This is the striking bar of a plastic-class combat robot, where metal weapons are barred; it spins flat at about 7,400 rpm, anticlockwise from above, and should pass 40 m/s at the tip without draining a small battery. Heights are from the arena floor, which has 2 mm seams: the hub's seat is at 13 mm, with an 18.06 mm pilot reaching 3 mm down, flats 16.2 mm apart, and four 6-32 threads on a 25.4 mm circle, one opposite the middle of each flat. A 36 mm round skid, its flat top at 7 mm, shares those screws, bolt heads hang at 15.9 mm, 41 mm from the axis, and a 6 mm lock pin comes down 25 mm from the axis, its detent ball catching just below 9.25 mm. Hits load it with 400 N; 150 a year, plus spares.

Tip speed sets the length. At 7,400 rpm a radius of 65 mm gives 50 m/s, and more length would cost battery through air drag. The bar is PLA, printed solid and flat, so blows run along the layers.

It is 10 mm thick, from 3 to 13 mm above the floor. That clears the seams by 1 mm when the robot stands level, and the bolt heads above by 2.9 mm. Two hooked teeth lead in the direction of rotation, and 2.5 mm bevels above and below point them and reduce drag. Inner corners have 6 mm radii.

A 46 mm boss surrounds the fixings. The bore repeats the pilot's flats, and a flat-bottomed pocket 4 mm deep takes the skid.

Each arm has a 6.3 mm hole for the lock pin, so either arm will do and the balance is kept. The hole widens to 8 mm from 9.75 mm above the floor downwards, which leaves a ledge for the detent ball.

CAD program (FreeCAD, mm):

```python
"""Bar."""

from math import cos, radians, sin, sqrt

import FreeCAD as App
import Part
from FreeCAD import Vector

PLAY = 0.2  # margin that keeps the teeth's tips out of the rounding
LEAD_IN = 0.5
UNC6_HOLE = 3.9
DETENT_HOLE = 6.3
DETENT_RELIEF = 8
DETENT_LEDGE = 3.25
DETENT_R = 25  # from the weapon's axis, on each arm
BAR_L, BAR_T, BAR_Z, BOSS_D = 130, 10, 3, 46  # as long as the pack can spin for a match
ARM_ROOT, ARM_NECK, NECK_X = 34, 22, 48
TOOTH_ANGLE, HEEL_R, GULLET_R, BEVEL = 20, 60, 6, 2.5
BAR_BORE, BAR_SCREWS, BAR_PCD = 18, 4, 25.4
BUMP_D = 36
BUMP_H = 7
BUMP_PLAY = 0.3
BAR_TOP = BAR_Z + BAR_T
PILOT_FLATS = 16.2  # they bring the bar's holes into line with the threads

tip = (BAR_L / 2 * cos(radians(TOOTH_ANGLE)), BAR_L / 2 * sin(radians(TOOTH_ANGLE)))
arm = [(0, -ARM_ROOT / 2), (NECK_X, -ARM_NECK / 2), (HEEL_R, -ARM_NECK / 2), tip, (NECK_X, ARM_NECK / 2)]

# two hooked teeth; it turns anticlockwise, seen from above
points = [Vector(x, y, BAR_Z) for x, y in arm + [(-x, -y) for x, y in arm]]
bar = Part.Face(Part.makePolygon(points + points[:1])).extrude(Vector(0, 0, BAR_T))
bar = bar.fuse(Part.makeCylinder(BOSS_D / 2, BAR_T, Vector(0, 0, BAR_Z))).removeSplitter()
middle = BAR_Z + BAR_T / 2
corners = [
    e for e in bar.Edges
    if abs(e.CenterOfMass.z - middle) < 0.01 and abs(e.CenterOfMass.x) < tip[0] - PLAY
]
bar = bar.makeFillet(GULLET_R, corners)

# bevels above and below point the teeth and about halve the air's drag
bar = bar.makeChamfer(BEVEL, [e for e in bar.Edges if abs(e.CenterOfMass.z - middle) > BAR_T / 2 - 0.01])

# flat-bottomed pocket for the bump
bar = bar.cut(Part.makeCylinder(BUMP_D / 2 + BUMP_PLAY, BUMP_H - BAR_Z, Vector(0, 0, BAR_Z)))
rim = [e for e in bar.Edges if e.CenterOfMass.distanceToPoint(Vector(0, 0, BAR_Z)) < 0.01]
bar = bar.makeChamfer(LEAD_IN, rim)

# bore with two flats for the hub's pilot
r, y = BAR_BORE / 2, PILOT_FLATS / 2
x = sqrt(r**2 - y**2)
bore = Part.Wire([
    Part.Arc(Vector(x, -y, BAR_Z), Vector(r, 0, BAR_Z), Vector(x, y, BAR_Z)).toShape(),
    Part.LineSegment(Vector(x, y, BAR_Z), Vector(-x, y, BAR_Z)).toShape(),
    Part.Arc(Vector(-x, y, BAR_Z), Vector(-r, 0, BAR_Z), Vector(-x, -y, BAR_Z)).toShape(),
    Part.LineSegment(Vector(-x, -y, BAR_Z), Vector(x, -y, BAR_Z)).toShape(),
])
bar = bar.cut(Part.Face(bore).extrude(Vector(0, 0, BAR_T)))
rim = [
    e for e in bar.Edges
    if abs(e.CenterOfMass.z - BAR_TOP) < 0.01 and abs(e.CenterOfMass.x) < r and abs(e.CenterOfMass.y) < r
]
bar = bar.makeChamfer(LEAD_IN, rim)

# holes for the screws; for the lock pin, one on the middle line of each arm
holes = []
for i in range(BAR_SCREWS):
    a = radians(i * 360 / BAR_SCREWS)
    holes.append(Part.makeCylinder(
        UNC6_HOLE / 2, BAR_T, Vector(BAR_PCD / 2 * cos(a), BAR_PCD / 2 * sin(a), BAR_Z)))
for x in (DETENT_R, -DETENT_R):
    holes.append(Part.makeCylinder(DETENT_HOLE / 2, BAR_T, Vector(x, 0, BAR_Z)))
    holes.append(Part.makeCone(
        DETENT_HOLE / 2, DETENT_HOLE / 2 + LEAD_IN, LEAD_IN, Vector(x, 0, BAR_TOP - LEAD_IN)))
    holes.append(Part.makeCylinder(
        DETENT_RELIEF / 2, BAR_T, Vector(x, 0, BAR_TOP - DETENT_LEDGE - BAR_T)))
for hole in holes:
    bar = bar.cut(hole)

result = bar.removeSplitter()
Part.show(result)
```
